We need 200,000 tyres a year for the wheels of a household waste bin, which is rolled over paving early in the morning and must be quiet. The axle is 100 mm above the ground. The plastic rim has a seat 112 mm across and 38 mm wide, between flanges 120 mm across, and is 44 mm wide overall; the tyre goes on over a flange without glue, and has to cover an 11 mm hole in the seat. From the rim's mid-plane there are 43 mm of room toward the bin and 24 mm outward, where the bin's overall width ends. Each wheel carries up to 620 N, outdoors for ten years.

Solid natural rubber is quiet and can't go flat. The tyre is pressed in a mould parted at the middle of the tread, to 200 mm across and 48 mm wide.

Its bore is 109 mm, 3 mm under the seat, so it grips by its own stretch and closes the hole. Going over the flange it stretches by 120 / 109, or 10 %, which rubber takes easily.

A section this thick would cure slowly in the middle. Eighteen blind holes, 16 mm across and 35 mm deep, therefore enter from the side that faces the bin; they also save weight, and leave 13 mm of rubber behind the outer face. The tread is crowned by 4 mm and has six fine grooves, 0.5 mm deep, shallow enough to strip from the mould.

The part in CadQuery (millimetres):

```python
"""Tyre."""

import cadquery as cq

WHEEL_R = 100
TYRE_W, TREAD_W, TREAD_DROP = 48, 38, 4
TREAD_GROOVES, TREAD_PITCH, TREAD_GROOVE, SIDE_RINGS = 6, 6, 0.5, (0.2, 0.68, 0.82)
TYRE_CORES, TYRE_CORE_D, TYRE_CORE_R, TYRE_CORE_L = 18, 16, 77, 36  # cored from the inner side so that it cures
SEAT_R, FLANGE_R, HUB_HALF, HUB_WALL = 56, 60, 22, 3
TYRE_GRIP = 3  # the tyre's bore is so much smaller than its seat

bore, shoulder, side = SEAT_R - TYRE_GRIP / 2, WHEEL_R - TREAD_DROP, TYRE_W / 2

outline = (
    cq.Workplane("XY")
    .moveTo(bore, -(HUB_HALF - HUB_WALL))
    .lineTo(FLANGE_R, -(HUB_HALF - 2))
    .lineTo(FLANGE_R + 1, -HUB_HALF)
    .threePointArc((TYRE_CORE_R - 2, -side), (shoulder, -TREAD_W / 2))
    .threePointArc((WHEEL_R, 0), (shoulder, TREAD_W / 2))
    .threePointArc((TYRE_CORE_R - 2, side), (FLANGE_R + 1, HUB_HALF))
    .lineTo(FLANGE_R, HUB_HALF - 2)
    .lineTo(bore, HUB_HALF - HUB_WALL)
    .close()
)

wall = cq.Edge.makeThreePointArc(
    cq.Vector(FLANGE_R + 1, HUB_HALF), cq.Vector(TYRE_CORE_R - 2, side), cq.Vector(shoulder, TREAD_W / 2)
)
tread = cq.Edge.makeThreePointArc(
    cq.Vector(shoulder, TREAD_W / 2), cq.Vector(WHEEL_R, 0), cq.Vector(shoulder, -TREAD_W / 2)
)
grooves = [
    tread.positionAt(0.5 + (k - (TREAD_GROOVES - 1) / 2) * TREAD_PITCH / tread.Length())
    for k in range(TREAD_GROOVES)
]
rings = [wall.positionAt(share) for share in SIDE_RINGS]

section = (
    cq.Sketch()
    .face(outline.val())
    .vertices(">X")
    .fillet(4)
    .reset()
    .push(grooves + rings)
    .regularPolygon(TREAD_GROOVE, 4, mode="s")
    .reset()
)

cores = (
    cq.Workplane("XY", origin=(0, 0, -side - 1))
    .polarArray(TYRE_CORE_R, 0, 360, TYRE_CORES)
    .circle(TYRE_CORE_D / 2)
    .extrude(TYRE_CORE_L, taper=2)
)

tyre = (
    cq.Workplane("XZ")
    .placeSketch(section)
    .revolve(360, (0, 0, 0), (0, 1, 0))
    .cut(cores)
)

result = tyre
```
